Please design the top and front skin of a benchtop robot's base; glue drips on it. x is from the middle, y from the front, z from the bench.

The side plates, 410 over their outer faces, carry it. Its outer face rises at y 0 from z 20 to 54, leans back 30° to z 114, then runs level to y 472. M6 threads: x ±196, y 54, 258, 464 on top; z 28 in front.

On the slope, u counts up from z 54. Sixteen 11 mm keys: x −93 to 5, pitch 14, u 27.5 and 41.5. Display 60 x 14: x −141, u 37. M16 controls: x 37, 77, 167; rocker cut-out 22 x 28: x 125; all at u 34.5. Key board on M3 posts: x −176, −103, −44, 10; u 17.5, 51.5. A 1 mm overlay with windows for keys and display is glued on the slope: x −181 to 15, u 14 to 55.

Front sockets: x −146 to −77, z 39. The work plate's M5 screws (x ±70, y 147, 207) and 4 mm dowels (x ±82, y 147) pass through. It needs an earth point. 300 a year.

One sheet makes deck, panel and front, so there is no seam for glue to run into. It is 1.5 mm DC01, laser-cut, brushed while flat, folded twice by 30° and 60°, and powder coated white. At 300 a year that needs no tooling.

The cover is 406 wide and stops 2 mm inside each side plate's face. Eight M6 button screws hold it.

Every cut-out on the slope keeps 15 mm from both folds, so folding doesn't pull it out of shape. Key and display windows are 1 mm larger than what shows through them. The sockets share one 74 x 20 window, which lets their plugs in.

The board's posts are pressed into the sheet from the front until their heads are flush, and the overlay covers them, so no screw heads show on the panel. The work plate's dowels pass through 6 mm holes: the sheet is clamped under that plate but doesn't locate it. An M4 stud, masked from the paint, takes the earth wire.

The part in CadQuery (millimetres):

```python
"""Deck cover."""

import math
import cadquery as cq

SHEET = 1.5
BRUSHED_EDGE = 0.2
CLEARANCE = {2.5: 2.9, 3: 3.4, 4: 4.5, 5: 5.5, 6: 6.6}  # ISO 273, medium
STANDOFF_D = 4.2
STUD_D = 4
BASE_D = 472
BASE_Z = 20
DECK_Z = 114
CREASE_Z, SLOPE = 54, 30  # the front rises to the crease, then leans back
COVER_W = 406
EDGE_X, DECK_SCREW_Y, FRONT_SCREW_Z = 196, (54, 258, 464), 28
PLATE_Y = 177
PLATE_SCREW_X = 70
PLATE_SCREW_Y = 30
PLATE_DOWEL_X = 82
PLATE_DOWEL_PASS = 6
PANEL_U = 34.5
OVERLAY_X = -83
LCD_X, LCD_U, LCD_W, LCD_H = -141, 37, 60, 14  # 16 x 2 characters
KEY, KEY_PITCH, KEY_X, KEY_PLAY = 11, 14, -93, 1
TEST_X = 37
STOP_X = 77
ROCKER_X = 125
RUN_X = 167
BUTTON_D = 16
ROCKER_CUT = (22, 28)  # KCD4 cut-out
PANEL_POST_X = (-93, -20, 39, 93)
PANEL_POST_U = 17
PORT_X = -113
PORT_Z = 39
PORT_W = 74
PORT_H = 20
DECK_EARTH = (90, 110)
BOTH = (-1, 1)
SLOPE_Y = (DECK_Z - CREASE_Z) * math.tan(math.radians(SLOPE))

# how far the inner corners of the folds lie from the outer ones, along the deck and down the front
DECK_FOLD = SHEET * math.tan(math.radians(90 - SLOPE) / 2)
FRONT_FOLD = SHEET * math.tan(math.radians(SLOPE) / 2)

PANEL = cq.Workplane(
    cq.Plane(
        origin=(0, 0, CREASE_Z),
        xDir=(1, 0, 0),
        normal=(0, -math.cos(math.radians(SLOPE)), math.sin(math.radians(SLOPE))),
    )
)
FRONT = cq.Workplane("XZ")
DECK = cq.Workplane("XY", origin=(0, 0, DECK_Z))

DECK_SCREWS = [(s * EDGE_X, y) for s in BOTH for y in DECK_SCREW_Y]
FRONT_SCREWS = [(s * EDGE_X, FRONT_SCREW_Z) for s in BOTH]
PLATE_SCREWS = [(i * PLATE_SCREW_X, PLATE_Y + j * PLATE_SCREW_Y) for i in BOTH for j in BOTH]
PANEL_POSTS = [(x, s * PANEL_POST_U) for x in PANEL_POST_X for s in BOTH]
KEYS = [(KEY_X + column * KEY_PITCH, PANEL_U + (row - 0.5) * KEY_PITCH) for row in (0, 1) for column in range(8)]
PLATE_DOWELS = [(s * PLATE_DOWEL_X, PLATE_Y - PLATE_SCREW_Y) for s in BOTH]

key_windows = (
    cq.Sketch()
    .push(KEYS)
    .rect(KEY + KEY_PLAY, KEY + KEY_PLAY)
    .reset()
    .push([(LCD_X, LCD_U)])
    .rect(LCD_W + KEY_PLAY, LCD_H + KEY_PLAY)
    .reset()
    .vertices()
    .fillet(1)
)
port = cq.Sketch().push([(PORT_X, PORT_Z)]).rect(PORT_W, PORT_H).reset().vertices().fillet(1)

# The folded sheet
piece = (
    cq.Workplane("YZ")
    .polyline([
        (BASE_D, DECK_Z),
        (SLOPE_Y, DECK_Z),
        (0, CREASE_Z),
        (0, BASE_Z),
        (SHEET, BASE_Z),
        (SHEET, CREASE_Z - FRONT_FOLD),
        (SLOPE_Y + DECK_FOLD, DECK_Z - SHEET),
        (BASE_D, DECK_Z - SHEET),
    ])
    .close()
    .extrude(COVER_W / 2, both=True)
)
for y, z, r in (
    (SLOPE_Y, DECK_Z, 2 * SHEET),
    (0, CREASE_Z, 2 * SHEET),
    (SLOPE_Y + DECK_FOLD, DECK_Z - SHEET, SHEET),
    (SHEET, CREASE_Z - FRONT_FOLD, SHEET),
):
    piece = piece.edges(cq.selectors.NearestToPointSelector((0, y, z))).fillet(r)

piece = piece.copyWorkplane(FRONT).placeSketch(port).cutBlind(-SHEET)

# A sheet that is too large to tumble is brushed on both faces while flat, which breaks the edges that it has so far.
piece = (
    piece.faces("<X or >X or >Y or <Z")
    .edges()
    .filter(lambda e: e.Length() > 3 * SHEET)
    .chamfer(BRUSHED_EDGE)
)
port_box = cq.selectors.BoxSelector(
    (PORT_X - PORT_W / 2 - 1, -1, PORT_Z - PORT_H / 2 - 1),
    (PORT_X + PORT_W / 2 + 1, SHEET + 1, PORT_Z + PORT_H / 2 + 1),
)
piece = piece.edges(port_box).filter(lambda e: e.Length() > 3 * SHEET).chamfer(BRUSHED_EDGE)

# The sloping panel
piece = (
    piece.copyWorkplane(PANEL)
    .placeSketch(key_windows)
    .cutBlind(-SHEET)
    .copyWorkplane(PANEL)
    .pushPoints([(x, PANEL_U) for x in (TEST_X, STOP_X, RUN_X)])
    .circle((BUTTON_D + 0.2) / 2)
    .cutBlind(-SHEET)
    .copyWorkplane(PANEL)
    .pushPoints([(ROCKER_X, PANEL_U)])
    .rect(*ROCKER_CUT)
    .cutBlind(-SHEET)
    .copyWorkplane(PANEL)
    .pushPoints([(OVERLAY_X + x, PANEL_U + u) for x, u in PANEL_POSTS])
    .circle(STANDOFF_D / 2)
    .cutBlind(-SHEET)
)

# The deck and the front
for plane, places, d in (
    (DECK, [DECK_EARTH], STUD_D),
    (DECK, PLATE_DOWELS, PLATE_DOWEL_PASS),
    (DECK, DECK_SCREWS, CLEARANCE[6]),
    (FRONT, FRONT_SCREWS, CLEARANCE[6]),
    (DECK, PLATE_SCREWS, CLEARANCE[5]),
):
    piece = piece.copyWorkplane(plane).pushPoints(places).circle(d / 2).cutBlind(-SHEET)

result = piece
```
